In a robot's wrist gearbox, a worm runs in two 7002 angular-contact bearings (15 x 32 x 9 mm). The front bearing goes in through the housing's front face. This part closes that opening, holds the bearing and sets the preload.

- The bearing's outer face lies 9 mm behind the housing's front face.
- Housing: 6061 aluminium, bored 32 mm. It can be opened to 34 mm over the first 10.5 mm.
- Touch only the outer ring. The inner ring turns and is up to 21 mm in diameter.
- Thrust from the worm: up to 4,600 N outward.
- Preload must be adjustable at assembly and then stay put.
- Nothing may stand out of the front face.
- Rain outside, grease inside.
- 120 a year.

Preload has to be set by feel and then kept, which a circlip can't do, and a screwed-on cover would stand out of the face. A threaded plug does both jobs inside the 9 mm available.

The thread is M33x1. Its core in the housing is the 32 mm bore itself, so the bearing passes through it, and its fine pitch gives fine control. About 6.4 mm of thread is left between the 0.8 mm chamfers. If half its height carries, 4,600 N shears it with some 14 MPa.

A recess of 25 mm diameter, 1 mm deep, keeps the plug off the inner ring. The rim round it presses on the outer ring. Two 4.2 mm holes, 20 mm apart, take a pin spanner, so the plug needs no head. It is 8 mm long, and so lies 1 mm below the face. A 9 mm plug would fill its place exactly: if tolerances leave the bearing 0.2 mm further forward, it stands 0.2 mm out of the face. Sealant in the thread locks the plug and keeps water out.

It is turned from 7075-T6, for strong threads at little weight, and anodised with the thread masked.

CAD program (CadQuery, mm):

```python
"""Thrust plug."""

import cadquery as cq

BOTH = (-1, 1)
BEARINGS = {"7002": (15, 32, 9)}
BOX_FRONT = 40
BIG_BEARING, THRUST_THREAD, THRUST_RELIEF = 22, 33, 25  # the worm's front bearing, and the M33x1 plug that preloads it

THRUST_FACE = BIG_BEARING + BEARINGS["7002"][2]
THRUST_L = BOX_FRONT - THRUST_FACE - 1  # 1 mm below the front face, so that tolerances can't push it out


def drill(d, depth):
    """A drill with its point, cutting down from the origin."""
    return (
        cq.Workplane("XZ")
        .polyline([(0, 0), (d / 2, 0), (d / 2, -depth), (0, -depth - 0.3 * d)])
        .close()
        .revolve(360, (0, 0, 0), (0, 1, 0))
    )


def make_thrust_plug():
    """A pin spanner screws it onto the bearing's outer ring; sealant locks it. z runs outward from the bearing's outer face, 9 mm behind the housing's front face."""
    plug = cq.Workplane("XY").circle(THRUST_THREAD / 2).extrude(THRUST_L).faces("<Z or >Z").edges().chamfer(0.8)
    plug = plug.cut(cq.Workplane("XY").circle(THRUST_RELIEF / 2).extrude(1))  # clears the inner ring
    for s in BOTH:
        plug = plug.cut(drill(4.2, 4).translate((s * 10, 0, THRUST_L)))
    return plug


result = make_thrust_plug()
```
